- Closes the rod end of an air cylinder, guides and seals the rod, and feeds air. 500 a year.
- Datum: the face the tube bears on, outward positive.
- Tube: bore 101.6, outside 111.1 mm, 2 mm lead-in. O-ring 94.97 × 1.78.
- Piston: stops flat at -5.5; a boss 50.8 mm across stands 1 mm ahead.
- Rod: 19.05 mm, full diameter from -2.4 when out. Press-in bush 22.2 × 19.05 mm long; O-ring 18.64 × 3.53.
- Four 7.9 mm tie rods, radius 60.3 mm, 45° from the foot's direction. Washers (14.8 mm) seat at +11.4; nuts 12.7 mm across flats need a socket.
- Foot: meets the cap 56.4 mm below the axis. Its wall bears at +22.9. Two 5/16-18 screws at +11.4, 44.5 mm apart, enter 16.4 mm.
- 1/4-18 NPT port, on the left seen from outside.
- 10.3 bar, 8,350 N; about 1 kg allowed.

The cap must hold 8,350 N, keep the rod central and let air reach a piston resting on it.

It is turned from 6061-T6 bar, then milled and anodised. Steel would weigh about 2.5 kg. Bush seat, rod hole and rod-seal groove are cut in one chucking, so they share an axis.

- The 136.5 mm diameter just covers the washer seats. Round pockets, 21.8 mm wide and open to the rim, admit a socket.
- A 101.56 mm spigot centres the tube. Its O-ring groove starts 2 mm in, past the tube's lead-in.
- The rod seal's groove starts at -2.2, so the ring stays on the rod's full diameter.
- A recess 1.6 mm deep and 82.6 mm across clears the boss by 0.6 mm. A 6.35 mm hole feeds it from the port.
- Foot threads are 22 mm deep, four pitches past the screws.

The model, in build123d:

```python
"""Front cap."""

from build123d import *

IN = 25.4
EDGE, FINE_EDGE = 0.4, 0.15  # broken edges: outside, and at seals and fits
ON_BASE = (Align.CENTER, Align.CENTER, Align.MIN)
BORE = 4 * IN
LEAD_L = 2
MOVING_GLAND = 3.12
MOVING_W = 4.6
STATIC_GLAND = 1.4
STATIC_W = 2.4
CAP_D, CAP_T = 5.375 * IN, 0.9 * IN
CAP_FLAT = 2.22 * IN  # axis to the flat that stands in the foot
SPIGOT_D, SPIGOT_L = BORE - 0.04, 5.5  # centres the tube
SPIGOT_ROOT = BORE - 2 * STATIC_GLAND
RECESS_D, RECESS_H = 3.25 * IN, 1.6  # passes the air hole's whole flow behind a seated piston
POCKET_W, POCKET_H, POCKET_R = 0.86 * IN, 0.45 * IN, 2  # nut pockets and their rounded mouths
PORT_D = 0.515 * IN
PORT_MOUTH = 9 / 16 * IN
PORT_Z = 0.52 * IN  # from the inner face
PORT_THREAD_L = 12  # brings the taper tap's gauge plane to the mouth
PORT_DRILL, PORT_DEPTH = 7 / 16 * IN, 39
AIR_D, AIR_AT = 0.25 * IN, 34  # from the recess into the port; it limits the ram to 0.6 m/s
AIR_DEPTH = SPIGOT_L + PORT_Z
FRONT_PORT = -1
ROD_D = 0.75 * IN  # cylinder rod as sold: ground, hard chromed and polished, +0/-0.001 in
BUSH_SEAT, BUSH_PROUD = 0.875 * IN, 0.5  # H7 seat for a 3/4 x 7/8 in sleeve
BUSH_L = 0.75 * IN
SEAT_DEPTH = BUSH_L - BUSH_PROUD
ROD_HOLE = ROD_D + 0.25
ROD_GROOVE_D, ROD_GROOVE_Z = ROD_D + 2 * MOVING_GLAND, -2.2
TIE_HOLE = 11 / 32 * IN
TIE_R, TIE_COUNT, TIE_START = 2.375 * IN, 4, 45
NUT_SEAT = CAP_T - POCKET_H
SCREW_D = 5 / 16 * IN
SCREW_SPAN = 1.75 * IN
SCREW_THREAD_L, SCREW_DRILL, SCREW_DEPTH = 22, 6.5, 26  # the tap goes 4 pitches past the screw


def groove(root_d, face_d, z, width):
    """The section of a groove with broken edges that starts at z, to be revolved."""
    root, face = root_d / 2, face_d / 2
    lip = face - FINE_EDGE if face > root else face + FINE_EDGE
    with BuildSketch(Plane.XZ, mode=Mode.PRIVATE) as section:
        Polygon((face, z - FINE_EDGE), (lip, z), (root, z), (root, z + width), (lip, z + width),
                (face, z + width + FINE_EDGE), align=None)
    return section.sketch.face()


def cap_body(port_side):
    """What this cap shares with the one at the cylinder's far end. The tube bears on z = 0, and the flat faces -y."""
    with BuildPart() as cap:
        Cylinder(CAP_D / 2, CAP_T, align=ON_BASE)
        chamfer(cap.edges().sort_by(Axis.Z)[0], EDGE)
        # Spigot with its seal groove and air recess
        with Locations((0, 0, -SPIGOT_L)):
            Cylinder(SPIGOT_D / 2, SPIGOT_L, align=ON_BASE)
            chamfer(cap.edges().sort_by(Axis.Z)[0], FINE_EDGE)
            Cylinder(RECESS_D / 2, RECESS_H, align=ON_BASE, mode=Mode.SUBTRACT)
        revolve(groove(SPIGOT_ROOT, SPIGOT_D, -LEAD_L - STATIC_W, STATIC_W), mode=Mode.SUBTRACT)
        # Nut pockets, open to the rim, and tie rod holes
        with BuildSketch(mode=Mode.PRIVATE) as outer_face:
            Circle(CAP_D / 2)
            with PolarLocations(TIE_R + POCKET_W / 2, TIE_COUNT, TIE_START):
                SlotCenterToCenter(POCKET_W, POCKET_W, mode=Mode.SUBTRACT)
            wall_ends = outer_face.edges().filter_by(GeomType.LINE).vertices()
            fillet(wall_ends.sort_by_distance((0, 0, 0))[-2 * TIE_COUNT:], POCKET_R)
        with BuildSketch(Plane.XY.offset(NUT_SEAT)):
            Circle(CAP_D)
            add(outer_face.sketch, mode=Mode.SUBTRACT)
        extrude(amount=POCKET_H, mode=Mode.SUBTRACT)
        chamfer(cap.edges().group_by(Axis.Z)[-1], EDGE)
        with PolarLocations(TIE_R, TIE_COUNT, TIE_START):
            Hole(TIE_HOLE / 2)
        # Flat, tapped for the foot
        flat = Plane((0, -CAP_FLAT, CAP_T / 2), x_dir=(1, 0, 0), z_dir=(0, -1, 0))
        split(bisect_by=flat, keep=Keep.BOTTOM)
        with Locations(flat), GridLocations(SCREW_SPAN, 0, 2, 1):
            CounterBoreHole(SCREW_DRILL / 2, SCREW_D / 2, SCREW_THREAD_L, SCREW_DEPTH)
        # Port and air passage
        with Locations(Plane((port_side * CAP_D / 2, 0, PORT_Z), z_dir=(port_side, 0, 0))):
            CounterSinkHole(PORT_D / 2, PORT_MOUTH / 2, PORT_THREAD_L, 90)
            Hole(PORT_DRILL / 2, PORT_DEPTH)
        with Locations(Plane((port_side * AIR_AT, 0, -SPIGOT_L), z_dir=(0, 0, -1))):
            Hole(AIR_D / 2, AIR_DEPTH)
    return cap.part


with BuildPart() as cap:
    add(cap_body(FRONT_PORT))
    with Locations((0, 0, CAP_T)):
        CounterSinkHole(BUSH_SEAT / 2, BUSH_SEAT / 2 + EDGE, SEAT_DEPTH, 90)
        Hole(ROD_HOLE / 2)
    revolve(groove(ROD_GROOVE_D, ROD_HOLE, ROD_GROOVE_Z, MOVING_W), mode=Mode.SUBTRACT)

result = cap.part
```
